An air cylinder of 60 mm bore opens our valve against a spring, and this part turns its pressure into pull on the stem. Measure from the part's underside, valve shut.

The stem has a shoulder at zero, about 12.7 mm across at its edge, and goes on as a plain 6 mm shank up to 3.6 mm; after a relief, its M6 thread starts at 5.6 mm. A 6 x 1.5 mm O-ring must keep air from creeping up the thread. A washer, 12 mm across and 1.6 mm thick, and an M6 nut, 5.2 mm high, hold the part down. The cylinder's floor is 0.7 mm below zero and the cover 21.7 mm above; the stroke is 10 mm, and nothing may touch the cover.

A 55 x 3 mm O-ring seals the bore. The stem's guide lets the part wander sideways by up to 0.12 mm.

Air at 8.3 bar gives 2,219 N, a million times. Temperatures reach 120 °C.

The stem is already guided, so this part shouldn't be guided a second time. It is turned to 59.5 mm: 0.25 mm of gap all round against 0.12 mm of wander, so only the O-ring touches the bore. The 55 mm groove leaves 2.5 mm for the 3 mm cord, a squeeze of 17%.

Total thickness is 10 mm, which gives the 3.8 mm groove a land of 3.1 mm on each side. In the middle a 20 mm recess leaves a 4 mm web and sinks most of the nut. The nut's top is then at 10.8 mm and rises to 20.8 mm, 0.9 mm short of the cover.

The web bends between recess and washer: 2,219 x 4 / (2π x 6) = 235 N mm per mm, or 88 MPa at 4 mm. Aluminium 6061-T6 carries that. An 8.3 mm counterbore underneath, 2 mm deep, holds the small O-ring round the stem.

CAD program (CadQuery, mm):

```python
"""Piston."""

import cadquery as cq

EDGE = 0.3
BORE = 60
PISTON_T = 10
PISTON_WEB = 4
PISTON_HOLE = 6.05
PISTON_PLAY = 0.5  # the bush guides the piston, and only its seal touches the bore
GROOVE_D = 55
GROOVE_W = 3.8
HUB_GLAND_D = 8.3
HUB_GLAND_H = 2
NUT_ROOM_D = 20

rim, land = (BORE - PISTON_PLAY) / 2, (PISTON_T - GROOVE_W) / 2
piston = (
    cq.Workplane("XZ")
    .polyline([
        (HUB_GLAND_D / 2, 0), (rim, 0), (rim, land), (GROOVE_D / 2, land), (GROOVE_D / 2, land + GROOVE_W),
        (rim, land + GROOVE_W), (rim, PISTON_T), (NUT_ROOM_D / 2, PISTON_T), (NUT_ROOM_D / 2, PISTON_WEB),
        (PISTON_HOLE / 2, PISTON_WEB), (PISTON_HOLE / 2, HUB_GLAND_H), (HUB_GLAND_D / 2, HUB_GLAND_H),
    ])
    .close()
    .revolve(360, (0, 0, 0), (0, 1, 0))
    .faces("<Z or >Z")
    .edges()
    .chamfer(EDGE)
)

result = piston
```
